Job: carry the spray line along a drone's arm. The arm is a round carbon tube, 25 mm outside. The line runs parallel to it, 21 mm below the tube's axis.

At most places the line is an 8 mm hose, which must be free to slide as the arm folds. At some it is a 12 mm round nozzle fitting, which has to be held firmly. I want one part for both.

At one place the folded arm comes to rest on a skid, which lies square to the arm with its face 30 mm below the tube's axis. Your part is what touches it, with a few newtons. We can't drill the tube. The part is pushed on from the tube's end, and sees fertiliser and sun. 1,500 a year.

At 1,500 a year, a small part with two round holes suits a simple two-plate mould. PA6 is tough enough to rest on the skid. It must be a black, UV-stabilised grade, since plain PA6 turns brittle in the sun.

The clip is two closed rings in one piece, 8 mm wide. The upper bore is 25.2 mm and leaves 0.1 mm all round for adhesive, so the tube needs no hole. The lower bore is 12.2 mm. The nozzle fitting is bonded in it with the same gap, and the 8 mm hose slides through with about 4 mm of play.

The lower ring's outside has a 9 mm radius, which puts its underside 30 mm below the tube's axis, where the skid lies. Its round shape touches the skid at the middle of the width, on the mould's parting line, so any flash there must be trimmed flush.

Walls are 2.3 mm round the tube and between the bores, and 2.9 mm round the lower bore, near enough alike to cool evenly. The mould parts in the middle of the width, and every wall leans 1° from there, so both halves release and either side can face forward.

The part in CadQuery (millimetres):

```python
"""Hose clip. Two rings in one moulding; every wall leans 1 degree from the parting in the middle.

The tube's axis is the z axis, and the hose lies below it, toward -y."""

from math import radians, tan
import cadquery as cq

TUBE_D = 25
HOSE_DROP = 21
CLIP_W, CLIP_WALL, CLIP_EYE_D, CLIP_FOOT, CLIP_PLAY = 8, 2.4, 12, 30, 0.1

lean = CLIP_W / 2 * tan(radians(1))


def ring(y, r, way):
    """A round piece about the upright axis at y, with radius r at the parting."""
    return (
        cq.Workplane("XZ", origin=(0, y, 0))
        .polyline([(0, -CLIP_W / 2), (r + way * lean, -CLIP_W / 2), (r, 0), (r + way * lean, CLIP_W / 2), (0, CLIP_W / 2)])
        .close()
        .revolve(360, (0, 0, 0), (0, 1, 0))
    )


clip = (
    ring(0, TUBE_D / 2 + CLIP_WALL, -1)
    .union(ring(-HOSE_DROP, CLIP_FOOT - HOSE_DROP, -1))
    .cut(ring(0, TUBE_D / 2 + CLIP_PLAY, 1))
    .cut(ring(-HOSE_DROP, CLIP_EYE_D / 2 + CLIP_PLAY, 1))
)

result = clip
```
